The wheels in a toy robot's feet need grip on hard floors. A pair of them drives each foot.

- Wheel: rim 27 mm across and 5 mm wide. It has sixteen lugs, one every 22.5°, each 3.4 mm long round the rim and 0.8 mm high. They run from the rim's middle to 2.1 mm out, to the left and the right in turn.
- The floor lies 16 mm below the axle.
- Room: a gear case stands 0.3 mm from one side of the wheel.
- In use each foot pulls 1.6 N with about 3.6 N on its pair of wheels. At standstill the motor can pull 12 N, in the worst case through one wheel.
- The robot turns on the spot, so the wheels are dragged sideways.
- Fitted by hand, without glue, and it must not come off in play.
- 400,000 a year.

A pull of 1.6 N under 3.6 N of load needs a friction coefficient of 0.44. Hard plastic doesn't give that on a smooth floor, but a soft TPE does, and it can be injection moulded in short cycles at this volume.

The tyre is moulded 31.3 mm across, slightly crowned, with rounded edges. It is as wide as the rim, so it stays off the gear case. Its bore is 26.2 mm, and the 27 mm rim stretches it by 3%, enough to hold it. On its way there it must pass over the lugs, 28.6 mm across. That stretches it by 9%, which a soft TPE still allows by hand.

Stretched on the rim, the outside grows to 32 mm across, which puts the axle 16 mm above the floor. A tyre moulded at 32 mm would grow to about 32.7 mm, and the axle would ride 0.35 mm too high.

Stretch alone would let it creep round, or walk off sideways in a turn. Pockets in the bore take the wheel's lugs. Each is 0.95 mm deep, open to one side and closed at the middle. Since they alternate, the tyre is held both ways. About 1.6 mm of rubber remains over them.

At standstill, 12 N at the floor is 14 N at the rim. Spread over sixteen lug faces of 0.8 × 2.1 mm, that is 0.5 MPa.

CAD program (FreeCAD, mm):

```python
"""Tyre."""

import math
import FreeCAD as App
import Part
from FreeCAD import Vector

DRAFT = 1.2
OUT = Vector(1, 0, 0)
TYRE_D = 32  # on the rim
TYRE_GROWTH = 0.35  # the outside's radius grows this much as the bore is stretched on the rim
WHEEL_D = 27
WHEEL_W = 5
TYRE_STRETCH, TYRE_LUGS, TYRE_LUG_W, TYRE_LUG_H = 0.4, 8, 3.4, 0.8  # lugs on each side of the rim


def pocket_outline(x):
    """The pocket's outline at x, widened by the draft. The two corners away from the axis are rounded."""
    grow = x * math.tan(math.radians(DRAFT))
    u = TYRE_LUG_W / 2 + grow
    z0 = -bore - TYRE_LUG_H - 0.15 - grow
    z1 = 1 - bore + grow
    r = 0.3 + grow
    k = r * (1 - math.sqrt(0.5))  # from the sides to the middle of the arc
    a, b = Vector(x, -u + r, z0), Vector(x, u - r, z0)
    c, d = Vector(x, u, z0 + r), Vector(x, u, z1)
    e, f = Vector(x, -u, z1), Vector(x, -u, z0 + r)
    return Part.Wire([
        Part.LineSegment(a, b).toShape(),
        Part.Arc(b, Vector(x, u - k, z0 + k), c).toShape(),
        Part.LineSegment(c, d).toShape(),
        Part.LineSegment(d, e).toShape(),
        Part.LineSegment(e, f).toShape(),
        Part.Arc(f, Vector(x, -u + k, z0 + k), a).toShape(),
    ])


def on_rim(right):
    """Lugs or their pockets, to the right and the left of the rim's middle in turn: they drive the tyre and keep it from walking off to either side."""
    left = right.rotated(Vector(), Vector(0, 0, 1), 180)
    return [(left if k % 2 else right).rotated(Vector(), OUT, 180 * k / TYRE_LUGS) for k in range(2 * TYRE_LUGS)]


side, bore, tread = WHEEL_W / 2, WHEEL_D / 2 - TYRE_STRETCH, TYRE_D / 2 - TYRE_GROWTH  # as moulded

profile = Part.makePolygon([
    Vector(-side, 0, bore),
    Vector(side, 0, bore),
    Vector(side, 0, tread - 0.1),
    Vector(0, 0, tread),
    Vector(-side, 0, tread - 0.1),
    Vector(-side, 0, bore),
])
tyre = Part.Face(profile).revolve(Vector(), OUT, 360)
shoulders = [
    e for e in tyre.Edges
    if isinstance(e.Curve, Part.Circle)
    and abs(e.CenterOfMass.x) > side / 2
    and e.Curve.Radius > (bore + tread) / 2
]
tyre = tyre.makeFillet(0.8, shoulders)

pocket = Part.makeLoft([pocket_outline(0), pocket_outline(side + 1)], True, True)
tyre = tyre.cut(on_rim(pocket))

result = tyre
Part.show(result)
```
